- Holds a radiator in a generator's cooling pack and closes its two sides, so that air pushed forward by a fan goes through it. 300 a year.
- Datum: the fan's axis (y 0, z 0) and the pack's front face (x 0).
- The radiator's air passages lie from y -127 to 397, z -396 to 396. It stands on its own feet.
- Its tanks have M8 threads in front at y -95 and 388, z ±445.
- A side plate, 1,020 mm high, has its inner face at y 427. M8 bolts pass through it into the tanks at x 23 and 102, z ±490. Its front lip is held by M6 screws into the radiator at y 413, z 0 and ±248.
- A second cooler begins at y -163. Both coolers are 115 mm deep.
- The pack shakes with the engine, and people can touch its front.

The radiator's weight is on its feet, so this part only has to locate it and close its sides. Sheet of 1.9 mm DC01 is enough, laser cut, bent and powder coated.

It is a channel 1,020 mm high and 587 mm wide. Its two flanges are 115 mm deep, as deep as the radiator, and cover its sides so that air can't slip out there. One lies against the side plate and shares its four M8 bolts. The other stands 3 mm from the second cooler.

The window is 526 mm wide, 1 mm more than the air passages on each side. Beyond z ±365 it narrows to 454 mm, which covers only the core's corners and leaves metal for the four tank bolts. The bar beside the side plate is 29 mm wide and takes the three M6 screws. At the top the window runs out through the edge.

Hands reach this face, so its rim is broken by 0.3 mm after bending.

The model, in OpenSCAD:

```openscad
// Radiator frame.

$fn = 96;

BEND_R = 2;  // inside bend radius
CLEAR_6 = 6.6;
CLEAR_8 = 9;
EDGE_BREAK = 0.3;  // ground on the rims of the panel and its window
SIDES = [-1, 1];  // below, above the fan's axis
PACK_W = 860;
PACK_H = 1020;
COOLER_D = 115;
SIDE_T = 3.04;
SHROUD_T = 1.9;
PACK_IN = PACK_W / 2 - SIDE_T;
SPLIT_Y = -160;  // radiator on the +y side of it, second cooler on the -y side
SIDE_BOLTS = [for (x = [23, 102], s = SIDES) [x, s * 490]];
EDGE_BOLT_Y = 413;
EDGE_BOLT_Z = [-248, 0, 248];
FRAME_BOLTS = [for (y = [-95, 388], s = SIDES) [y, s * 445]];

eps = 0.1;
half = PACK_H / 2;
bend = BEND_R + SHROUD_T;  // outside bend radius

// The window is a tall slot, open at the top, with a wider belly; points are [y, z].
slot = [[-82, half + eps], [-82, -488], [372, -488], [372, half + eps]];
belly = [[-82, 415], [-128, 365], [-128, -365], [-82, -415],
         [372, -415], [398, -365], [398, 365], [372, 415]];

// Upright block around the bend axes, running on past the open side of the frame.
module block(r, height, edge = 0) {
    hull()
        for (x = [bend, COOLER_D + bend], y = [SPLIT_Y + bend, PACK_IN - bend])
            translate([x, y, 0]) {
                cylinder(r = r, h = height - 2 * edge, center = true);
                cylinder(r = r - edge, h = height, center = true);
            }
}

// Sheet folded to a channel, with its outside rims chamfered at top and bottom.
module channel() {
    difference() {
        block(bend, PACK_H, EDGE_BREAK);
        block(BEND_R, PACK_H + 2 * eps);
        translate([COOLER_D, SPLIT_Y - eps, -half - eps])
            cube([2 * bend + eps, PACK_IN - SPLIT_Y + 2 * eps, PACK_H + 2 * eps]);
    }
}

// Cuts a convex outline through the panel and chamfers its outside rim.
module opening(outline) {
    rotate([90, 0, 90])
        hull() {
            translate([0, 0, -2 * eps])
                linear_extrude(eps)
                    offset(delta = EDGE_BREAK + eps)
                        polygon(outline);
            translate([0, 0, EDGE_BREAK])
                linear_extrude(SHROUD_T - EDGE_BREAK + eps)
                    polygon(outline);
        }
}

module holes_x(diameter, spots) {
    for (p = spots)
        translate([-eps, p[0], p[1]])
            rotate([0, 90, 0])
                cylinder(d = diameter, h = SHROUD_T + 2 * eps);
}

module holes_y(diameter, spots) {
    for (p = spots)
        translate([p[0], PACK_IN + eps, p[1]])
            rotate([90, 0, 0])
                cylinder(d = diameter, h = SHROUD_T + 2 * eps);
}

module frame() {
    difference() {
        channel();
        opening(slot);
        opening(belly);
        holes_x(CLEAR_8, FRAME_BOLTS);
        holes_x(CLEAR_6, [for (z = EDGE_BOLT_Z) [EDGE_BOLT_Y, z]]);
        holes_y(CLEAR_8, SIDE_BOLTS);
    }
}

frame();
```
